Please design the joint between a drone's leg and the cross tube that carries its battery tray and hose. There are four per aircraft, 200 a year.

Datum: the point where the two axes cross. The leg is a 16 mm carbon tube with 1 mm wall that runs on through the joint, leaning 20° from vertical, with its top toward the middle of the aircraft. The cross tube is level, 16 mm in aluminium, and ends 14 mm inboard of the datum. The tray's edge lies above the cross tube, 41.5 mm inboard of the datum; stay short of it.

The worst joint carries 54 N downward; take 110 N for gusts. It must not slide down the leg even if its clamping slackens. Both tubes must come out again for repair. Expect water and cleaning agents.

The 20° angle makes this awkward to machine, while powder printing in PA12 does not mind it.

The leg's socket is 22 mm across and 58 mm long. The cross tube's arm ends 41 mm from the datum, just short of the tray, so 27 mm of tube is held. Bores are 0.1 mm over the tubes.

One 1.5 mm slit on the inboard side opens both sockets. Three M3 pinch bolts close it: one above and one below the cross tube, and one below it beside the leg. This last bolt sits 13.5 mm from both tubes' axes, where its lug sinks 1.7 mm into the arm and 2 mm into the leg's socket. Only 1 mm lower and 1.5 mm further from the leg, the lug would overlap the arm by 0.7 mm and the socket by 0.2 mm, and would tear off as the bolt is tightened.

Nylon creeps, so friction alone is not trusted. An M3 bolt goes through socket and leg 20 mm above the crossing, between two flat seats 20.5 mm apart. At 110 N it bears on the carbon walls with 110 / (2 × 3 × 1) = 18 MPa, and the joint cannot slide.

The part in CadQuery (millimetres):

```python
"""Tray tee."""

import math
import cadquery as cq

CLEAR_M3 = 3.4
CLAMP_PLAY = 0.1
SKID_X = 277
SKID_Z = 15
LEG_LEAN = 20
LEG_D = 16
SOCKET_D = 22
SLIT = 1.5
LEG_BOLT_GRIP = 20.5
LUG_D, LUG_W, LUG_OUT, NUT_POCKET = 9, 14, 13.5, 2.5
CROSS_Z = 284
CROSS_D = 16
CROSS_L = 330
TEE_REACH = 41
TEE_BOLT_UP = 20


def tan(degrees):
    return math.tan(math.radians(degrees))


def leg_x(z):
    """Where a leg's axis stands at height z."""
    return SKID_X - (z - SKID_Z) * tan(LEG_LEAN)


def lean(body):
    """Tilt a body from upright to the leg's axis."""
    return body.rotate((0, 0, 0), (0, 1, 0), -LEG_LEAN)


TEE_LUGS = [(LUG_D / 2 - TEE_REACH, LUG_OUT), (LUG_D / 2 - TEE_REACH, -LUG_OUT), (-9.5, -LUG_OUT)]  # the last lies LUG_OUT from the leg's axis too, so that its lug sinks into both sockets


def pinch_room():
    """Room for an M3 pinch bolt along y: its hole, its head's seat, and the pocket that keeps its nut from turning."""
    hole = cq.Workplane("XZ").circle(CLEAR_M3 / 2).extrude(LUG_W / 2, both=True)
    seat = cq.Workplane("XZ", origin=(0, LUG_W / 2, 0)).circle(3.1).extrude(-20)
    pocket = (
        cq.Workplane("XZ", origin=(0, NUT_POCKET - LUG_W / 2, 0))
        .polygon(6, 2 * 2.9 / math.cos(math.radians(30)))
        .extrude(20)
    )
    return hole.union(seat).union(pocket)


def cross_bolt_room():
    """The hole and the two seats of a bolt through a leg and its socket."""
    hole = cq.Workplane("XZ").circle(CLEAR_M3 / 2).extrude(SOCKET_D / 2, both=True)
    seat = cq.Workplane("XZ", origin=(0, -LEG_BOLT_GRIP / 2, 0)).circle(4.5).extrude(2)
    return hole.union(seat).union(seat.mirror("XZ"))


def make_tray_tee():
    """The origin is where the cross tube's axis meets the leg's."""
    leg_socket = (
        cq.Workplane("XY", origin=(0, 0, 4))
        .circle(SOCKET_D / 2)
        .extrude(58 / 2, both=True)
        .edges("%CIRCLE")
        .chamfer(1)
    )
    cross_socket = cq.Workplane("YZ").circle(SOCKET_D / 2 - 0.3).extrude(-TEE_REACH)
    lugs = cq.Workplane("XZ").pushPoints(TEE_LUGS).circle(LUG_D / 2).extrude(LUG_W / 2, both=True)
    tee = lean(leg_socket).union(cross_socket).union(lugs)
    for x, z in TEE_LUGS:
        tee = tee.cut(pinch_room().translate((x, 0, z)))

    leg = cq.Workplane("XY").circle((LEG_D + CLAMP_PLAY) / 2).extrude(40, both=True)
    slit = cq.Workplane("XY").box(60, SLIT, 80).translate((-30, 0, 0))
    cross_tube = (
        cq.Workplane("YZ", origin=(CROSS_L / 2 - leg_x(CROSS_Z), 0, 0))
        .circle((CROSS_D + CLAMP_PLAY) / 2)
        .extrude(-TEE_REACH)
    )
    return (
        tee.cut(lean(leg))
        .cut(lean(slit))
        .cut(cross_tube)
        .cut(lean(cross_bolt_room().translate((0, 0, TEE_BOLT_UP))))
    )


result = make_tray_tee()
```
